- Forms the sloping top and both flanks of a crawler's front hood.
- Coordinates are x rearward from the track's middle, distance either side of the centre plane, and height.
- Front edges meet the nose from (-876, 204, 450) to (-715, 67, 686).
- The rear edge meets the back panel at (-35, 103, 724), straight across. In the middle, a notch in the back panel's edge, 120 mm long and 2 mm deep, stays open to let out the last air.
- Each foot lies on the deck from (-876, 204, 450) to (-701, 219.5, 450).
- Behind the foot, the edge meets the shoulder panels through (-645, 163, 546) and up to the rear corner.
- The space inside floods freely, so there is no water pressure. Loads are handling and knocks.
- The neighbours are 2 mm aluminium sheet.
- 40 a year.

The corner points define three flat faces: a top that widens from 134 to 206 mm, and a steep flank on each side. Three separate sheets would need two welds of about 680 mm on the most visible edges, and thin sheet warps along such seams. Each fold turns the sheet by only 57 degrees, an easy bend, so I cut one blank and fold both flanks down. Each flank tapers to a point at the rear, and over the last 40 mm or so it is too narrow to rest on the die. The blank therefore keeps a spare tab there, which is trimmed off after folding.

With no pressure to carry, 2 mm 5052 is enough. It matches the neighbours for welding, and the two folds stiffen the long top. The inside bend radius is 2 mm.

Every other edge is a weld, except along the vent in the middle of the rear one. At the outside corners the sheet is set back, so that the inner edges almost touch and the outer faces leave an open groove for the weld. A laser cuts these slanted edges straight from the flat pattern, all but the two trimmed ends, with no tool to pay for.

CAD program (OpenSCAD, mm):

```openscad
// Bonnet.

$fn = 96;
eps = 0.05;

SKIN = 2;
SKIN_BEND = 2;
WELD_GAP = 0.04;
DECK_Z = 450;
LEDGE_Y = 333;
HIP_X = 392;
BROW = [-715, 67, 686];
RIDGE = [-35, 103, 724];
SHOULDER = [-286, 257, 650];
CHIN = [-876, 204, DECK_Z];
HIP = [HIP_X, LEDGE_Y, DECK_Z];
FLANK_FOOT = [-655, LEDGE_Y, DECK_Z];
SHOULDER_TIP_X = -649;
SHOULDER_TIP_Z = 544;
VALLEY_X = -645;
VALLEY_FOOT_X = -701;

function unit(v) = v / norm(v);

// Unit normal of the plane through three points, anticlockwise from outside.
function through(a, b, c) = unit(cross(b - a, c - a));

// The point at x and z of the plane through p with normal n.
function on_plane(p, n, x, z) =
    [x, p.y - ((x - p.x) * n.x + (z - p.z) * n.z) / n.y, z];

function across(p) = [p.x, -p.y, p.z];

CHEEK_NORMAL = through(BROW, RIDGE, CHIN);
FLANK_NORMAL = through(SHOULDER, HIP, FLANK_FOOT);
SHOULDER_TIP = on_plane(SHOULDER, FLANK_NORMAL, SHOULDER_TIP_X, SHOULDER_TIP_Z);
SHOULDER_NORMAL = through(RIDGE, SHOULDER, SHOULDER_TIP);
VALLEY_WAY = cross(CHEEK_NORMAL, SHOULDER_NORMAL);
VALLEY = RIDGE + VALLEY_WAY * ((VALLEY_X - RIDGE.x) / VALLEY_WAY.x);
VALLEY_FOOT = on_plane(BROW, CHEEK_NORMAL, VALLEY_FOOT_X, DECK_Z);

TOP_NORMAL = through(RIDGE, BROW, across(BROW));
NOSE_NORMAL = through(BROW, CHIN, across(BROW));
BACK_NORMAL = through(RIDGE, across(RIDGE), HIP);

// Setbacks for a bend and for a corner weld over a ridge.
function angle_between(n, m) = acos(n * m);
function bend_setback(n, m) = (SKIN_BEND + SKIN) * tan(angle_between(n, m) / 2);
function weld_setback(n, m) = SKIN * tan(angle_between(n, m) / 2) + WELD_GAP;

// Where the line from p along v meets the line from q along w, in a plane with normal n.
function meet(p, v, q, w, n) =
    p + v * ((cross(q - p, w) * n) / (cross(v, w) * n));

// A facet's corners, each side set back for the bend or the corner weld at it.
function trimmed(loop, n, setbacks) =
    let (
        count = len(loop),
        ways = [for (i = [0 : count - 1]) unit(loop[(i + 1) % count] - loop[i])],
        starts = [for (i = [0 : count - 1]) loop[i] + cross(n, ways[i]) * setbacks[i]]
    )
    [for (i = [0 : count - 1])
        let (j = (i + count - 1) % count)
        meet(starts[j], ways[j], starts[i], ways[i], n)];

fold_setback = bend_setback(TOP_NORMAL, CHEEK_NORMAL);

top = trimmed(
    [RIDGE, BROW, across(BROW), across(RIDGE)],
    TOP_NORMAL,
    [fold_setback, weld_setback(TOP_NORMAL, NOSE_NORMAL),
     fold_setback, weld_setback(TOP_NORMAL, BACK_NORMAL)]
);

cheek = trimmed(
    [BROW, RIDGE, VALLEY, VALLEY_FOOT, CHIN],
    CHEEK_NORMAL,
    [fold_setback, WELD_GAP, WELD_GAP, WELD_GAP,
     weld_setback(CHEEK_NORMAL, NOSE_NORMAL)]
);

module in_frame(o, x, y, z) {
    multmatrix([
        [x.x, y.x, z.x, o.x],
        [x.y, y.y, z.y, o.y],
        [x.z, y.z, z.z, o.z],
        [0, 0, 0, 1]
    ])
        children();
}

// The sheet of a facet, its outer face on the facet's plane.
module sheet(corners, n) {
    o = corners[0];
    x = unit(corners[1] - o);
    y = cross(n, x);
    in_frame(o, x, y, n)
        translate([0, 0, -SKIN])
            linear_extrude(height = SKIN)
                polygon([for (p = corners) [(p - o) * x, (p - o) * y]]);
}

// Section of a bend that turns down from +x, with short tabs into both sheets.
module bend_section(angle) {
    outer = SKIN_BEND + SKIN;
    steps = ceil(angle * $fn / 360);
    tab = eps * [cos(angle), -sin(angle)];
    function arc_point(r, a) = [r * sin(a), r * cos(a) - outer];
    polygon(concat(
        [[-eps, 0]],
        [for (i = [0 : steps]) arc_point(outer, angle * i / steps)],
        [arc_point(outer, angle) + tab, arc_point(SKIN_BEND, angle) + tab],
        [for (i = [steps : -1 : 0]) arc_point(SKIN_BEND, angle * i / steps)],
        [[-eps, -SKIN]]
    ));
}

// The bend from the top to the right cheek, short of the sheets' ends.
module fold() {
    a = top[0];
    b = top[1];
    d = cheek[0];
    c = cheek[1];
    way = unit(b - a);
    start = a + way * (max((c - a) * way, 0) + SKIN);
    end = b + way * (min((d - b) * way, 0) - SKIN);
    in_frame(end, cross(way, TOP_NORMAL), TOP_NORMAL, -way)
        linear_extrude(height = norm(end - start))
            bend_section(angle_between(TOP_NORMAL, CHEEK_NORMAL));
}

module flange() {
    sheet(cheek, CHEEK_NORMAL);
    fold();
}

union() {
    sheet(top, TOP_NORMAL);
    flange();
    mirror([0, 1, 0]) flange();
}
```
